Along both edges of the slot in a glue dispenser's deck, something must stop dripped glue from running into the table drive, stiffen the thin deck and rest it on the drive's bed. Heights are from the bed's top face and x from the drive's centre line: the bed ends at x 66, and the 1.5 mm deck begins at x 60.5 with its underside at 1.2. The saddle's wing travels past with its underside at 15, and the drive's end posts reach x 55. The drive's cover stands on the deck at both ends of the slot, with its end walls 682.1 mm apart inside, and its side lips come down to 25.2. The slot is 682.9 mm long. From 179 mm behind its middle to its rear end the deck gives way to a removable hatch, whose M4 screw comes down at x 73, 243.75 mm behind the middle. The deck carries only a resting hand. Each machine needs one on either side, 600 a year.

An angle does all three jobs. It is laser cut from 1.2 mm DC01, bent once and spot welded under the deck before painting. Its thickness just fills the gap between bed and deck.

The foot runs from x 58 to 82. Beyond the bend it lies flat on the bed for 5.6 mm, and it gives the deck 21.5 mm for the welds. Behind the deck's edge it continues as the seat for the hatch.

The wall rises to 13.7 mm, which leaves 1.3 mm under the moving wing and stands 11 mm above the deck's upper face against drips.

At 681.1 mm, the angle ends 0.9 mm short of the slot and 0.5 mm short of the cover's wall at each end. A 5.4 mm hole for the hatch's pressed-in nut is cut 97 mm from either end, so the same piece turned round serves the other side.

CAD program (build123d, mm):

```python
"""Y guard. Spot welded under the edge of the deck's slot: it stiffens the deck, rests it on the bed, and keeps drips out.
Heights here are from the bench, with the bed's top face at 137.3. The angle's y runs to the rear from the slot's middle,
but COVER_Y and the 621 in DECK_SCREW count from the base's front."""

from build123d import *

CLINCH = {3: 4.2, 4: 5.4}
RELIEF = 0.5
DECK = 140
SHELL_T = 1.5
COVER_T = 1.2
DECK_SCREW, HATCH_SCREW_X = (286, 621), 73  # the two screws of a hatch
PLATE_T = 10  # the bed
BED_Z = DECK - SHELL_T - COVER_T - PLATE_T  # the deck lies on the guards' feet, and they on the bed
COVER_Y = 35
COVER_L = 684.5
GUARD_X, GUARD_TOP = (58, 82), 151  # angles under the cover's lips, which leave slots of 11.5 for the saddle


def both(size, middle=0):
    return (middle - size / 2, middle + size / 2)


def outline(*corners):
    """A sketch through corners (x, y) or (x, y, radius)."""
    turn = sum(a[0] * b[1] - b[0] * a[1] for a, b in zip(corners, corners[1:] + corners[:1]))
    with BuildSketch(mode=Mode.PRIVATE) as face:
        Polygon(*[c[:2] for c in (corners if turn > 0 else corners[::-1])], align=None)
        for x, y, radius in (c for c in corners if len(c) == 3):
            fillet(face.vertices().sort_by_distance((x, y, 0))[0], radius)
    return face.sketch_local


def folded(thickness, *corners):
    """The section of a bent sheet that lies left of a line of square corners (x, y) or (x, y, inside radius)."""
    ways = [(Vector(b[:2]) - Vector(a[:2])).normalized() for a, b in zip(corners, corners[1:])]
    near, far = [], []
    for k, corner in enumerate(corners):
        sides = ways[max(k - 1, 0):k + 1]
        shift = sum((Vector(-w.Y, w.X) for w in sides), Vector()) * thickness
        radius = corner[2] if len(corner) == 3 else thickness
        radii = [(), ()] if len(sides) == 1 else [(radius + thickness,), (radius,)][::1 if sides[0].cross(sides[1]).Z > 0 else -1]
        near.append((*corner[:2], *radii[0]))
        far.append((corner[0] + shift.X, corner[1] + shift.Y, *radii[1]))
    return outline(*near, *far[::-1])


GUARD_Y = COVER_Y + COVER_L / 2

(wall, end), low = GUARD_X, BED_Z + PLATE_T
with BuildPart() as guard:
    with BuildSketch(Plane.XZ):
        add(folded(COVER_T, (wall, GUARD_TOP), (wall, low), (end, low)))
    extrude(amount=COVER_L / 2 - COVER_T - RELIEF, both=True)
    with Locations(*[(HATCH_SCREW_X, y, low) for y in both(2 * (DECK_SCREW[1] - GUARD_Y))]):  # either end takes the hatch's nut
        Hole(CLINCH[4] / 2, COVER_T)

result = guard.part
```
